On each side of the cut, a guide turns the saw blade upright and backs it. This seat is the guide's body; the two guides face each other.

The blade is 19 mm high and 0.9 thick. Lengths run from the side rollers toward the cut, heights from the blade's middle.

- **Side rollers** hang on two eccentric pins, 22.95 mm apart and 0.5 mm behind zero. Their 8 mm shanks start at height 12 and carry M8 thread from 27 to 39.
- **Back roller:** a 608 bearing (8 x 22 x 7) on an 8 x 40 pin runs on the blade's back and takes 150 N.
- **Arm:** a flat face 27 mm behind zero, with an M8 thread at height 46. The seat is turned about it to square the blade.
- **Guards and brackets** of sheet lie 20 mm to either side, with M5 screws 21 mm behind zero, at heights 24 and 37.

Coolant and chips are constant. 2,400 a year; we have an iron foundry.

Pins need a level block and the arm needs an upright face, so the seat is an L. I cast it in ductile iron in our foundry and mill it round.

The block spans heights 12 to 30. Its underside clears the blade by 2.5 mm, and its 18 mm reach past the start of the pins' thread, so the nuts can clamp. The back roller's pin sits 14 mm forward at height 20.55, which leaves 20.55 - 11 - 9.5 = 0.05 mm over the blade. A slot 7.2 mm wide holds the 7 mm bearing in line.

The upright plate is 12 mm thick. The 150 N bend it with 150 x (14 + 21) = 5.3 N m, or 7 MPa beside the screw's hole. That hole is 9 mm, and being the only one to the arm, it lets the seat turn until the blade stands square.

The seat is 40 mm wide and has the same M5 threads on both sides. Turned half round, one casting serves either guide.

The model, in FreeCAD:

```python
"""Guide seat. x points into the cut; the blade's middle is the x axis."""

import FreeCAD as App
import Part
from FreeCAD import Vector
from math import radians, tan

ROLLER_Y = 11.475
BACK_ROLLER = (14, 20.55)
SEAT_SCREW = (0, 46)
ECCENTRIC = 0.5
X = Vector(1, 0, 0)
Y = Vector(0, 1, 0)
Z = Vector(0, 0, 1)
NY = Vector(0, -1, 0)
PITCH = {5: 0.8}
DRILL_POINT = tan(radians(20)) / 2  # of the diameter


def tap_drill(d):
    return round(d - PITCH[d] + 0.01, 1)


def tapped(along, mouth, d, depth):
    """Blind threads; the core hole goes three pitches deeper."""
    core = tap_drill(d)
    core_depth = depth + 3 * PITCH[d]
    thread = Part.makeCylinder(d / 2, depth, mouth, along)
    drill = Part.makeCylinder(core / 2, core_depth, mouth, along)
    tip = Part.makeCone(core / 2, 0, DRILL_POINT * core, mouth + along * core_depth, along)
    return thread.multiFuse([drill, tip]).removeSplitter()


SEAT_LOW, SEAT_HIGH, SEAT_HALF, ROLLER_GAP = 12, 30, 20, (2, 3.6)  # the gap's floor and half width
# Corners (x, z, radius)
GUIDE_SEAT = [(-27, SEAT_LOW, 0), (22, SEAT_LOW, 2), (22, SEAT_HIGH, 4), (-15, SEAT_HIGH, 5), (-15, 57, 3), (-27, 57, 0)]
GUARD_HOLE = (-21, 24)
BRACKET_HOLE = (-21, 37)

points = [Vector(x, -SEAT_HALF, z) for x, z, radius in GUIDE_SEAT]
part = Part.Face(Part.makePolygon(points + points[:1])).extrude(Y * (2 * SEAT_HALF))
for x, z, radius in GUIDE_SEAT:
    if radius:
        corner = [e for e in part.Edges if (e.CenterOfMass - Vector(x, 0, z)).Length < 1e-4]
        part = part.makeFillet(radius, corner)

cuts = [
    Part.makeBox(22 - ROLLER_GAP[0], 2 * ROLLER_GAP[1], SEAT_HIGH - SEAT_LOW, Vector(ROLLER_GAP[0], -ROLLER_GAP[1], SEAT_LOW)),
    Part.makeCylinder(7.98 / 2, 2 * SEAT_HALF, Vector(BACK_ROLLER[0], -SEAT_HALF, BACK_ROLLER[1]), Y),
    Part.makeCylinder(9 / 2, 12, Vector(-27, *SEAT_SCREW), X),
]
for side in (-1, 1):
    cuts.append(Part.makeCylinder(8 / 2, SEAT_HIGH - SEAT_LOW, Vector(-ECCENTRIC, side * ROLLER_Y, SEAT_LOW), Z))
for along, side in ((Y, -SEAT_HALF), (NY, SEAT_HALF)):
    for x, z in (GUARD_HOLE, BRACKET_HOLE):
        cuts.append(tapped(along, Vector(x, side, z), 5, 12))
for tool in cuts:
    part = part.cut(tool)

result = part.removeSplitter()
Part.show(result)
```
